Design the battery carrier in the base of a tabletop phone holder, 100,000 a year. With the table as z = 0 and the pan axis as centre, three AA cells (14.5 x 50.5 mm at most) lie flat in a triangle, their axes 23 mm from the centre at z = 10.5, and go in from below. Steel contacts, 0.4 mm thick and 7.4 wide, stand at both ends of each cell, 54.4 mm apart, with 3 mm tabs that lead upward; a reversed cell must not touch a plus contact, whose dimple is 0.6 high. At the 210 and 330° corners the contacts of neighbouring cells are one strip, bent round the corner with an inside radius of 0.8 mm; the two at 90° are single. The shell's three pillars, 5.2 mm across, end at z = 20.1, radius 35.2, at 30, 150 and 270°, and take 2.6 mm screws with 4.9 mm heads from below; at that height the shell's inside has a radius of about 41 mm. A brass tripod nut, 9 mm across with an 11 x 1.5 flange on top, stands from z = 1 to 9 and is pulled down with about 400 N. A removable cover, with a 25.7 mm central hole and a ledge at z = 2.7 out to radius 16.4, must hang from this part.

Everything here hangs from one deck, 2.2 mm thick with its top at z = 20.1, so a single ABS moulding does it. Walls 1.5 mm thick form three bays 14.8 mm wide. Lips at the bay ends guide the contacts' edges and stand about 0.6 mm proud of the dimple: a cell's pip passes beside them, but its flat end doesn't. Slots of 3.2 x 0.6 mm let the tabs through, to be folded over the deck. Plus and minus are sunk into each bay's floor.

A 25 mm hub in the middle holds the nut. Its flange bears on the boss from above, so the tripod pulls it tighter: 400 N on the 21 mm² inside the flange's edge and outside the hole's lead-in is 19 MPa. Ribs tie the boss to the hub.

Three lugs, each 30° long and 1.6 mm thick, reach out to radius 16 and carry the cover as a bayonet. Windows above them let the mould shut off on their tops, so they need no slides. Collars centre the shell's pillars.

The model, in build123d:

```python
"""Chassis."""

from math import radians, sin, tan
from build123d import *

DRAFT, SHUT_OFF = 0.7, 3.5  # of moulded walls, posts and holes, and of windows where steel shuts on steel
ROOT_R = 0.75  # inside corners
PRESS = 0.08
SCREW_CLEAR = 2.9
BOSS_D = 5.2
COVER_Z = 1
HUB_D = 25
LUG_R = 16
LUG_ARC = 30
LUG_T = 1.6
NUT_D = 9
NUT_L = 8
NUT_FLANGE_T = 1.5
DECK_R, DECK_Z, DECK_T = 40.6, 17.9, 2.2
DECK_TOP = DECK_Z + DECK_T
BAYS = (30, 150, 270)
CELL_R = 23
BAY_W, BAY_HALF, BAY_WALL, BAY_Z = 14.8, 27.6, 1.5, 6
BAY_INNER_L, BAY_OUTER_L = 42, 46
CORNER_R = BAY_HALF / sin(radians(60))  # where the end walls of two bays meet
CONTACT_AT = CELL_R - CORNER_R / 2  # from there to the cell's axis
CONTACT_T = 0.4
CONTACT_W = 7.4
CONTACT_BEND = 0.8
TAB_W = 3
TAB_PLAY = 0.2
LIP_T, LIP_OVER, LIP_PLAY = 1.15, 0.6, 0.1  # lips hold a contact's edges, and keep a reversed cell 0.6 off the dimple
SIGN_AT, SIGN_L, SIGN_W, SIGN_DEEP = 16, 6, 1.2, 0.3  # polarity marks
CHASSIS_SCREW_R = 35.2


class Block(BasePartObject):
    """A block between two values on each axis."""

    def __init__(self, x, y, z, mode=Mode.ADD):
        low = min(x), min(y), min(z)
        super().__init__(Solid.make_box(max(x) - low[0], max(y) - low[1], max(z) - low[2], Plane(low)), mode=mode)


class Post(BasePartObject):
    """A round post or cored hole, d across at height tip, that widens by its draft toward height root."""

    def __init__(self, d, tip, root, draft=DRAFT, mode=Mode.ADD):
        length, plane = abs(root - tip), Plane((0, 0, tip), x_dir=(1, 0, 0), z_dir=(0, 0, root - tip))
        wide = d / 2 + length * tan(radians(draft))
        super().__init__(Solid.make_cone(d / 2, wide, length, plane) if draft else Solid.make_cylinder(d / 2, length, plane), mode=mode)


class Pin(Post):
    """A plain cylinder between two heights."""

    def __init__(self, d, start, end, mode=Mode.ADD):
        super().__init__(d, start, end, 0, mode)


class LeadIn(Post):
    """The chamfer at the mouth of a hole of diameter d; way says where the hole goes."""

    def __init__(self, d, mouth, way, size=0.3):
        super().__init__(d - 0.2, mouth + way * (size + 0.1), mouth, 45, Mode.SUBTRACT)


class Drafted(BasePartObject):
    """A wall or pocket with the sketch's outline at height root, that narrows by its draft toward height tip."""

    def __init__(self, sketch, root, tip, draft=DRAFT, mode=Mode.ADD):
        root_plane = Plane((0, 0, root), z_dir=(0, 0, tip - root))
        prism = Solid.extrude(sketch.face().moved(Pos(0, 0, root)), (0, 0, tip - root))
        sides = [face for face in prism.faces() if abs(face.normal_at().Z) < 0.5]
        super().__init__(prism.draft(sides, root_plane, draft), mode=mode)


def roots(piece, z):
    """The edges where walls and posts stand on the piece's largest flat face at height z."""
    floor = piece.faces().filter_by(Axis.Z).filter_by_position(Axis.Z, z - 0.01, z + 0.01).sort_by(SortBy.AREA)[-1]
    return floor.inner_wires().edges()


def rounded_box(x, y, radius, grow=0):
    with BuildSketch() as outline:
        with Locations((sum(x) / 2, sum(y) / 2)):
            Rectangle(x[1] - x[0] + 2 * grow, y[1] - y[0] + 2 * grow)
        if radius:
            fillet(outline.vertices(), radius + grow)
    return outline.sketch


def sector(inner, outer, middle, arc):
    with BuildSketch() as outline:
        with BuildLine():
            ends = [CenterArc((0, 0), r, middle - arc / 2, arc) for r in (inner, outer)]
            Line(ends[0] @ 0, ends[1] @ 0)
            Line(ends[0] @ 1, ends[1] @ 1)
        make_face()
    return outline.sketch


def corner_place(angle, side):
    """On the end wall of a bay: x runs from the corner at that angle along the wall, y into the wall for side 1 and out of it for side -1."""
    return Rot(0, 0, angle) * Pos(CORNER_R, 0, 0) * Rot(0, 0, -60 * side)


def hub_windows():
    """The mould reaches the top of each bayonet lug through these."""
    with BuildPart() as windows:
        for bay in BAYS:
            Drafted(sector(HUB_D / 2 - 3.4, LUG_R + 1.4, bay + 60, LUG_ARC + 14), DECK_TOP + 1, COVER_Z + LUG_T, draft=SHUT_OFF)
    return windows.part


def contact_lip(edge):
    """The guide of a contact's outer edge (1) or inner edge (-1), on the end wall of a bay."""
    slot_x, slot_y = CONTACT_W / 2 + LIP_PLAY, -CONTACT_T - LIP_PLAY
    tip = CONTACT_W / 2 - LIP_OVER
    corners = [(slot_x, BAY_WALL), (slot_x, slot_y), (tip, slot_y), (tip, slot_y - LIP_T), (slot_x + LIP_T, slot_y - LIP_T), (slot_x + LIP_T, BAY_WALL)]
    with BuildSketch() as lip:
        with Locations(corner_place(0, 1)):
            Polygon(*[(CONTACT_AT + edge * x, y) for x, y in corners[::edge]], align=None)
    return lip.sketch


inner, outer = CELL_R - BAY_W / 2, CELL_R + BAY_W / 2
with BuildSketch() as ends:
    with Locations(corner_place(0, 1)):
        Rectangle(CONTACT_AT + CONTACT_W / 2 + LIP_T, BAY_WALL, align=Align.MIN)
    add(contact_lip(1))
    split(bisect_by=Plane.XZ)
    mirror(about=Plane.XZ)
    fillet(ends.vertices().sort_by(Axis.X)[0], CONTACT_BEND + 0.4)
    fillet(ends.vertices().sort_by_distance((CORNER_R + BAY_WALL / sin(radians(60)), 0))[0], 2 * ROOT_R)
with BuildSketch() as terminal_ends:
    add(ends.sketch)
    add(contact_lip(-1))
    mirror(about=Plane.XZ)
with BuildPart() as well:
    Post(HUB_D - 3.4, COVER_Z + LUG_T, DECK_TOP + 1)
    Post(NUT_D + 4, COVER_Z + NUT_L - NUT_FLANGE_T, COVER_Z + LUG_T, draft=1, mode=Mode.SUBTRACT)
    fillet(well.edges().group_by(Axis.Z)[0], ROOT_R)
with BuildPart() as chassis:
    Pin(2 * DECK_R + 4, DECK_Z, DECK_TOP)
    with PolarLocations(0, len(BAYS), BAYS[0]):
        Drafted(rounded_box((inner - BAY_WALL, inner), (-BAY_INNER_L / 2, BAY_INNER_L / 2), 0.4), DECK_Z, BAY_Z)
        Drafted(rounded_box((outer, outer + BAY_WALL), (-BAY_OUTER_L / 2, BAY_OUTER_L / 2), 0.4), DECK_Z, BAY_Z)
    fillet(roots(chassis, DECK_Z), ROOT_R)
    for bay, walls in zip(BAYS, (terminal_ends, ends, ends)):
        with Locations(Rot(0, 0, bay + 60)):
            Drafted(walls.sketch, DECK_Z, BAY_Z, draft=0.55)
    behind = [corner_place(bay + 60, side) * Pos(CONTACT_AT, side * BAY_WALL, DECK_Z) for bay in BAYS for side in (-1, 1)]
    fillet([roots(chassis, DECK_Z).sort_by_distance(place.position)[0] for place in behind], ROOT_R)  # the contacts' side stays square
    Pin(2 * DECK_R, 0, DECK_TOP, mode=Mode.INTERSECT)
    with BuildSketch(Plane.XY.offset(DECK_Z)):  # plus and minus in each bay's floor
        with PolarLocations(CELL_R, len(BAYS), BAYS[0]):
            with Locations((0, -SIGN_AT), (0, SIGN_AT), Pos(0, SIGN_AT) * Rot(0, 0, 90)):
                Rectangle(SIGN_L, SIGN_W)
    extrude(amount=SIGN_DEEP, mode=Mode.SUBTRACT)
    Post(HUB_D, COVER_Z, DECK_Z, draft=0.55)
    fillet(roots(chassis, DECK_Z).sort_by_distance((0, 0, DECK_Z))[0], 0.5)
    add(well.part, mode=Mode.SUBTRACT)
    add(hub_windows(), mode=Mode.SUBTRACT)
    for bay in BAYS:
        extrude(Pos(0, 0, COVER_Z) * sector(HUB_D / 2 - 1, LUG_R, bay + 60, LUG_ARC), LUG_T, dir=(0, 0, 1))
    with PolarLocations(0, len(BAYS), BAYS[0]):  # ribs tie the nut's boss to the hub's wall
        Drafted(rounded_box((NUT_D / 2 + 1.5, HUB_D / 2 - 1), (-0.6, 0.6), 0), COVER_Z + LUG_T, COVER_Z + NUT_L - NUT_FLANGE_T - 0.5)
    Pin(NUT_D - PRESS, 0, DECK_Z, mode=Mode.SUBTRACT)
    LeadIn(NUT_D - PRESS, COVER_Z + NUT_L - NUT_FLANGE_T, -1, 0.4)
    with PolarLocations(CHASSIS_SCREW_R, len(BAYS), BAYS[0]):  # collars take the shell's pillars
        Pin(BOSS_D + 2.6, DECK_TOP, DECK_TOP + 1)
        Post(BOSS_D + 0.2, DECK_TOP, DECK_TOP + 1, draft=15, mode=Mode.SUBTRACT)
        Pin(SCREW_CLEAR, DECK_Z, DECK_TOP, mode=Mode.SUBTRACT)
    for side in (-1, 1):  # slots for the contacts' tabs
        with Locations(*[corner_place(bay + 60, side) for bay in BAYS]):
            Block((CONTACT_AT - (TAB_W + TAB_PLAY) / 2, CONTACT_AT + (TAB_W + TAB_PLAY) / 2), (0, -side * (CONTACT_T + TAB_PLAY)), (DECK_Z, DECK_TOP), mode=Mode.SUBTRACT)

result = chassis.part
```
